On a robot's vacuum tooling, each suction cup sits on a stalk, and this part holds the stalk to a round aluminium tube of 40 mm with 3 mm wall; fitters must be able to slide and turn it along the tube with a hand key and lock it again. The stalk is a 22 mm bar with flats 14 mm apart at its end, pivots on an M10 screw whose axis crosses the tube's axis at 90°, bears on a friction washer of 20 mm, and may lie along the tube. The cup's load tries to turn the clamp round the tube with up to 20 Nm, there is oil mist, and 240 are made a year.

To slide and lock again without marking the tube, the part is a slit ring with one screw across its ears. Its outline is flat, so I laser-cut it from 20 mm 6061-T6 plate. The laser leaves the bore 2 mm small, and the mill finishes it to 40.05 mm and cuts the 5 mm slit.

An M6 screw pulling 8 kN gives about 0.15 × 2 × 8000 × 0.02 = 48 Nm of grip, over twice the load. The ring's wall is 11 mm.

The stalk's boss stands at 90° to the ears, 30 mm wide. Its face is 44 mm from the tube's axis. The M10 hole is drilled 22 mm deep there with a flat-bottomed drill, which leaves 2 mm before the bore; a common 118° point is 2.6 mm long and would break through. At that distance a stalk lying along the tube clears it by 20 mm. Anodising protects it.

The model, in CadQuery:

```python
"""Stalk clamp."""

import cadquery as cq

LEAD = 1  # lead-in chamfer of pilots and seats
PITCH = {10: 1.5}
TAP_DRILL = {10: 8.5}
CLEAR = {6: 6.6}
CLAMP_T, RING_WALL, EAR, SLIT, CLAMP_PLAY = 20, 11, (20, 26), 5, 0.05  # of every slit clamp
TUBE_D = 40
CLAMP_SIDE = 44
CLAMP_BOSS = 30

reach = TUBE_D / 2 + RING_WALL + EAR[0]

# Slit ring on a web
ring = cq.Workplane("XY").circle(TUBE_D / 2 + RING_WALL).extrude(CLAMP_T)
ears = (
    cq.Workplane("XY", origin=(-reach, 0, 0))
    .box(reach - TUBE_D / 2 + 4, EAR[1], CLAMP_T, centered=(False, True, False))
    .edges("|Z and <X")
    .fillet(3)
)
web = (
    cq.Workplane("XY")
    .box(CLAMP_BOSS, CLAMP_SIDE, CLAMP_T, centered=(True, False, False))
    .edges("|Z and >Y")
    .fillet(3)
)

r = (TUBE_D + CLAMP_PLAY) / 2
bore = (
    cq.Workplane("XZ")
    .polyline([(0, 0), (r, 0), (r, CLAMP_T - LEAD), (r + LEAD, CLAMP_T), (0, CLAMP_T)])
    .close()
    .revolve(360, (0, 0, 0), (0, 1, 0))
)
slit = cq.Workplane("XY", origin=(-reach - SLIT, 0, 0)).box(
    reach - TUBE_D / 2 + 2 * SLIT, SLIT, CLAMP_T, centered=(False, True, False)
)

# One screw across the pair of ears draws them shut: clear in the near ear, tapped in the far one
screw_plane = cq.Workplane("XZ", origin=(-(reach - EAR[0] / 2 - 1), 0, CLAMP_T / 2))
clearance = screw_plane.circle(CLEAR[6] / 2).extrude(EAR[1] / 2)
thread = screw_plane.circle(6 / 2).extrude(-EAR[1] / 2)

# Stalk screw
stalk_plane = cq.Workplane("XZ", origin=(0, CLAMP_SIDE, CLAMP_T / 2))
stalk_thread = stalk_plane.circle(10 / 2).extrude(19)
stalk_pilot = stalk_plane.circle(TAP_DRILL[10] / 2).extrude(19 + 2 * PITCH[10])

result = (
    ring.union(ears)
    .union(web)
    .cut(bore)
    .cut(slit)
    .cut(clearance)
    .cut(thread)
    .cut(stalk_thread)
    .cut(stalk_pilot)
)
```
